- Cream end piece of a spectacle side, resting behind the ear. The same piece must serve left and right.
- Datum: centre of the joint face.
- Blue acetate side: its end is 5.9 mm high and 3.4 mm thick, symmetrical, with rounded shoulders that leave a 0.7 mm wide flat along the middle of each face. The joint must be flush.
- Steel core wire: 1.4 mm diameter, stands 3.5 mm out of the side at the datum, square to the joint.
- The side is 122.5 mm long without this piece; together they may reach 145 mm.
- It touches skin all day, in sweat and cream, and is polished together with the side.
- 10,000 a year.

Acetate is the natural choice: it cements to the acetate side and polishes with it, and cream sheet gives the colour right through. The piece is milled from both sides of the sheet, held by a tab at the joint face, then drilled.

The joint end repeats the side's section, 5.9 x 3.4 mm, so the ridge along each face runs on without a step. From there the piece widens to 7.4 mm to spread its pressure behind the ear. It thins to 1.1 mm at its square end, 9 mm from the joint. Both faces are alike, so one shape fits left and right.

The hole is 1.5 mm across and 4 mm deep. Round the 1.4 mm wire that leaves 0.05 mm a side for cement, and 0.5 mm at the bottom so that the joint closes before the wire bottoms. The wire only locates the piece; the cemented face holds it.

The part in CadQuery (millimetres):

```python
"""Tip. A block of horn-coloured acetate, along x. It carries on the temple's keel, which runs out into a flat, square end."""

import cadquery as cq

TIP_HOLE = 1.5
TIP_HOLE_DEEP = 4
SECTIONS = [(0, 6.8, 0.8, 1), (0.2, 6.1, 0.8, 1), (0.4, 5, 1.2, 1), (0.65, 3.9, 1.7, 0.9), (0.8, 4, 1.8, 0.7), (1, 5.9, 2.6, 0.5)]
TIP = [(1.5, 6.3, 3.3, 0.5), (3, 6.7, 3.2, 0.6), (4.5, 7.1, 3, 0.7), (6, 7.4, 2.7, 0.8), (7.5, 7.4, 2.3, 0.9), (8.5, 6.5, 1.8, 1), (9, 5, 1.1, 1)]  # along, height, thickness, fullness
TAIL_THICK = 3.4


def crown(along, height, depth, shoulder, full):
    """A temple's section: on each side, a flat between two round shoulders."""
    edge, flat = height / 2, height / 2 - shoulder
    outline = (
        cq.Workplane("YZ", origin=(along, 0, 0))
        .moveTo(flat, depth)
        .lineTo(-flat, depth)
        .bezier([(-flat, depth), (-edge, full * depth), (-edge, 0)])
        .bezier([(-edge, 0), (-edge, -full * depth), (-flat, -depth)])
        .lineTo(flat, -depth)
        .bezier([(flat, -depth), (edge, -full * depth), (edge, 0)])
        .bezier([(edge, 0), (edge, full * depth), (flat, depth)])
        .close()
    )
    # each pair of shoulders becomes one smooth edge
    return cq.Face.makeFromWires(outline.val()).clean().outerWire()


_, root, shoulder, keel = SECTIONS[-1]
sections = [
    crown(along, height, thick / 2, shoulder * height / root, full)
    for along, height, thick, full in [(0, root, TAIL_THICK, keel)] + TIP
]
tip = cq.Workplane(obj=cq.Solid.makeLoft(sections))
tip = tip.cut(cq.Workplane("YZ").circle(TIP_HOLE / 2).extrude(TIP_HOLE_DEEP))

result = tip
```
